Front closure for the sprayer of a window cleaning robot. It clamps the sprayer's parts together and is what people see behind the bright tip.

Datum: s runs inward along the spray axis, from the inner face of the robot's side wall. Outward the axis runs toward the pane, at 25° to it. The wall has a 12 mm hole and leans 2.5°, with its edge by the pane further in, so the axis is 22.5° from square to it.

- The ABS cup behind is 20 mm across with a 16.4 mm bore. Its rim is at s = 6.8. The joint is permanent.
- The tip is 7.4 mm across and passes forward. Its flange, 11 x 1 mm, lies from s = 6.8 to 7.8 and must be held.
- A rubber ring, 8 x 16 mm, lies behind and is pressed evenly at s = 7.8.
- Through the hole no wires or inner parts may show.
- It stays clear of the wall, which is fitted separately.
- Splashed with water and detergent. 100,000 a year.

Clamping comes first. A flange 20 mm across and 1.2 thick lies on the cup's rim, and a 16.3 mm spigot enters the bore by 1 mm, to s = 7.8. A recess of 11.2 mm takes the tip's flange flush with the spigot's end, so the two press the rubber ring as one flat face.

The part is moulded in black ABS, like the cup in material, so the two weld ultrasonically. Three short ridges, 0.4 mm high, melt into the rim.

To hide the inside, a hood 13 mm across with a 1 mm wall reaches forward round the tip. Because the axis leans, a square end would strike the wall on one side and gape on the other. The hood is cut square to the pane, and so nearly parallel to the wall. It lies 0.6 mm behind the wall at the middle of the hole and about 1 mm on the side away from the pane. Next to the pane, where the wall rounds into the robot's floor, only about 0.2 mm is left.

All features lie along the axis, so the mould needs no slide.

CAD program (CadQuery, mm):

```python
"""Nozzle retainer."""

import math
import cadquery as cq

RIB_DRAFT = 0.6
DIRECTOR = (0.6, 0.4)  # foot and height of the ridge that melts in an ultrasonic weld
NOZZLE_TILT = 25
TIP_D = 7.4
TIP_FLANGE = 11
CUP_D = 20
CUP_BORE = 16.4
HOOD_D = 13
RETAINER_S = 5.6
CUP_S = 6.8
SEAT_S = 7.8


def slope(degrees):
    return math.tan(math.radians(degrees))


def rod(d, z0, z1):
    return cq.Workplane("XY", origin=(0, 0, z0)).circle(d / 2).extrude(z1 - z0)


def turned(*profile):
    """A solid of revolution from corners (r, z)."""
    return cq.Workplane("XZ").polyline(profile).close().revolve(360, (0, 0, 0), (0, 1, 0))


def ring_rib(r0, r1, root, tip, draft):
    grow = abs(tip - root) * slope(draft)
    return turned((r0 - grow, root), (r1 + grow, root), (r1, tip), (r0, tip))


def director(r, face):
    """The ridge of an ultrasonic weld, along a circle. It is drawn as moulded, in the mating face that it melts into."""
    (foot, height), tip = DIRECTOR, 0.1
    return turned(
        (r - foot / 2, face),
        (r + foot / 2, face),
        (r + tip / 2, face + height),
        (r - tip / 2, face + height),
    )


# three lengths of ridge weld it to the cup
ridges = (
    cq.Workplane("XY", origin=(0, 0, CUP_S))
    .polarArray(CUP_D / 2, 0, 360, 3)
    .rect(6, 6)
    .extrude(SEAT_S - CUP_S)
    .intersect(director(CUP_D / 2 - (CUP_D - CUP_BORE) / 4, CUP_S))
)

# the hood ends in a plane across the tilted nozzle
tilt = math.radians(NOZZLE_TILT)
normal = cq.Vector(math.sin(tilt), 0, math.cos(tilt))
below = (
    cq.Workplane(cq.Plane(origin=normal * 0.6, xDir=(0, 1, 0), normal=normal))
    .rect(3 * CUP_D, 3 * CUP_D)
    .extrude(-CUP_D)
)

retainer = (
    rod(CUP_D, RETAINER_S, CUP_S)
    .union(rod(CUP_BORE - 0.1, CUP_S, SEAT_S))
    .union(ridges)
    .union(ring_rib(HOOD_D / 2 - 1, HOOD_D / 2, RETAINER_S, -3, RIB_DRAFT))  # the dark hood behind the housing's hole
    .cut(below)
    .cut(rod(TIP_D + 0.1, RETAINER_S, SEAT_S))
    .cut(rod(TIP_FLANGE + 0.2, CUP_S, SEAT_S))
)

result = retainer
```
